- Joins a hydraulic cylinder to a forklift's frame. The cylinder pushes the mast out by 500 mm and pulls it back; one pin sits at each end.
- Two lugs, each 12 mm thick, 31 mm apart, with 16 mm holes.
- Between them the cylinder's eye, 30 mm wide, also with a 16 mm hole.
- Greatest force: 7.9 kN pushing, 5.4 kN pulling, reversed on every pallet. The eye rocks only slightly.
- Fitted and removed from one side by hand, close to the floor; it must not work loose.
- 300 a year.

Shear is small here: 7.9 kN over two sections of 199 mm² is 20 MPa. Bending decides. Half the force acts about 14 mm from the middle of each lug, 55 N·m, which gives 140 MPa in a 15.9 mm pin. Hardened and tempered 42CrMo4 carries that through many reversals and resists wear from the rocking eye.

The shank is turned and ground 0.1 mm under the holes, so it slides in by hand. A head of 22 mm diameter and 4 mm height stops it on one side. On the other, a groove of 12 mm diameter and 1.4 mm width takes a standard retaining ring, which snaps on from the side.

The lugs measure 55 mm over their outer faces. The groove starts 56 mm from the head, so 1 mm of play keeps paint and weld distortion from jamming the ring.

The model, in FreeCAD:

```python
"""Clevis pin. Groove for DIN 6799 size 12."""

import FreeCAD as App
import Part
from FreeCAD import Vector

LUG_T = 12
CLEVIS_PIN_D = 16
CLEVIS_GAP = 31


def turned(profile):
    """A body of revolution about z, from radii and heights."""
    points = [Vector(r, 0, z) for r, z in profile]
    face = Part.Face(Part.makePolygon(points + points[:1]))
    return face.revolve(Vector(0, 0, 0), Vector(0, 0, 1), 360)


def headed_pin(d, head, grip, groove_d, groove_w):
    """Its head bears on z = 0; the groove takes a retaining ring."""
    r, end = d / 2, -grip - groove_w - PIN_TIP
    return turned([
        (0, PIN_HEAD_H),
        (head / 2 - 1, PIN_HEAD_H),
        (head / 2, PIN_HEAD_H - 1),
        (head / 2, 0),
        (r, 0),
        (r, -grip),
        (groove_d / 2, -grip),
        (groove_d / 2, -grip - groove_w),
        (r, -grip - groove_w),
        (r, end + 1),
        (r - 1, end),
        (0, end),
    ])


CLEVIS_GRIP = CLEVIS_GAP + 2 * LUG_T + 1
PIN_HEAD_H, PIN_TIP = 4, 3
CLEVIS_PIN = (CLEVIS_PIN_D - 0.1, 22, CLEVIS_GRIP, 12, 1.4)

result = headed_pin(*CLEVIS_PIN)
Part.show(result)
```
